Two folding tools on a line clipper share one pivot, and the lanyard's clip has to pass through the middle of it.

Stack, from the bottom:
- 3.6 mm of fixed plates with 5.0 mm holes, to be clamped tight.
- A 0.8 mm tool, two disc springs and another 0.8 mm tool, all with 5.6 mm bores. The tools must turn.
- Each disc spring is 0.42 mm high when free. Together they must be squeezed by 0.24 mm, however hard the pivot is set.

The clip is 2 mm wire with bends of 3.7 to 4.3 mm centre-line radius, and may pull with 50 N. The pivot goes in from above, and only its lower end can be reached by a setting tool. It is often wet. Yearly need: 200,000.

The squeeze must not depend on the setting stroke, so the pivot has a shoulder that stands on the fixed plates. Its length is 0.8 + 0.8 + 0.84 - 0.24 = 2.2 mm. At 5.5 mm across it runs with 0.1 mm of play in the tools. Above it a flange, 6.8 mm wide and 0.4 mm thick, holds the stack down.

Below the shoulder a 4.9 mm shank passes the fixed plates and is rolled outward to 6.2 mm underneath, which clamps them.

The bore is 4.2 mm in the shank, where the wall is only 0.35 mm, and widens to 4.7 mm inside the shoulder. Both mouths are rounded to 0.6 mm, so that the 4.3 mm bend at the clip's free end can turn through. The 3.7 mm bend behind it is too tight to pass, and need not, as the clip hooks in by its free end.

The metal has to roll without splitting. C260 brass, cold headed, pierced and annealed, does that. Thin nickel plating covers it against the wet.

The model, in FreeCAD:

```python
"""Eyelet, as set. z = 0 lies 1.2 mm above the bottom of the fixed plates, which are two leaves, a plate and a spacer."""

import FreeCAD as App
import Part
from FreeCAD import Vector

LEAF_T = 1.2
EYELET_HOLE = 5
TOOL_T = 0.8
PIVOT_HOLE = 5.6
PLATE_T = 0.6
SPACER_T = 0.6  # lifts the tools over the rising leaf
DISC_H = 0.3
SHOULDER_D, FLANGE_D, FLANGE_T = PIVOT_HOLE - 0.1, 6.8, 0.4  # the eyelet's shoulder stands on the spacer, and so sets the squeeze
SHANK_D, ROLL_D, ROLL_T = EYELET_HOLE - 0.1, 6.2, 0.3  # its shank is rolled over tight under the leaves
EYELET_BORE, SHANK_BORE, MOUTH_R = 4.7, 4.2, 0.6  # bored through and flared, to pass the bend at the snap clip's free end

KNIFE_Z = LEAF_T + PLATE_T + SPACER_T
DISCS_Z = KNIFE_Z + TOOL_T + DISC_H
PICK_Z = DISCS_Z + DISC_H
FLANGE_Z = PICK_Z + TOOL_T

TOP_Z = FLANGE_Z + FLANGE_T
BOTTOM_Z = -LEAF_T - ROLL_T


def lines(*points):
    """Straight edges through (x, z) points."""
    return Part.makePolygon([Vector(x, 0, z) for x, z in points]).Edges


def quarter(x, z, dx, dz):
    """Quarter circle about (x, z), from (x + dx, z) to (x, z + dz)."""
    c = 0.5 ** 0.5
    return Part.Arc(
        Vector(x + dx, 0, z), Vector(x + c * dx, 0, z + c * dz), Vector(x, 0, z + dz)
    ).toShape()


edges = (
    # shoulder and flange
    lines(
        (SHANK_D / 2, KNIFE_Z),
        (SHOULDER_D / 2, KNIFE_Z),
        (SHOULDER_D / 2, FLANGE_Z),
        (FLANGE_D / 2, FLANGE_Z),
        (FLANGE_D / 2, TOP_Z - 0.3),
    )
    + [quarter(FLANGE_D / 2 - 0.3, TOP_Z - 0.3, 0.3, 0.3)]
    # flared bore
    + lines((FLANGE_D / 2 - 0.3, TOP_Z), (EYELET_BORE / 2 + MOUTH_R, TOP_Z))
    + [quarter(EYELET_BORE / 2 + MOUTH_R, TOP_Z - MOUTH_R, -MOUTH_R, MOUTH_R)]
    + lines(
        (EYELET_BORE / 2, TOP_Z - MOUTH_R),
        (EYELET_BORE / 2, DISCS_Z),
        (SHANK_BORE / 2, KNIFE_Z + TOOL_T / 2),
        (SHANK_BORE / 2, BOTTOM_Z + MOUTH_R),
    )
    + [quarter(SHANK_BORE / 2 + MOUTH_R, BOTTOM_Z + MOUTH_R, -MOUTH_R, -MOUTH_R)]
    # roll
    + lines((SHANK_BORE / 2 + MOUTH_R, BOTTOM_Z), (ROLL_D / 2 - 0.2, BOTTOM_Z))
    + [quarter(ROLL_D / 2 - 0.2, BOTTOM_Z + 0.2, 0.2, -0.2)]
    + lines(
        (ROLL_D / 2, BOTTOM_Z + 0.2),
        (ROLL_D / 2, -LEAF_T),
        (SHANK_D / 2, -LEAF_T),
        (SHANK_D / 2, KNIFE_Z),
    )
)

profile = Part.Face(Part.Wire(edges))
eyelet = profile.revolve(Vector(0, 0, 0), Vector(0, 0, 1), 360)

result = eyelet
Part.show(result)
```
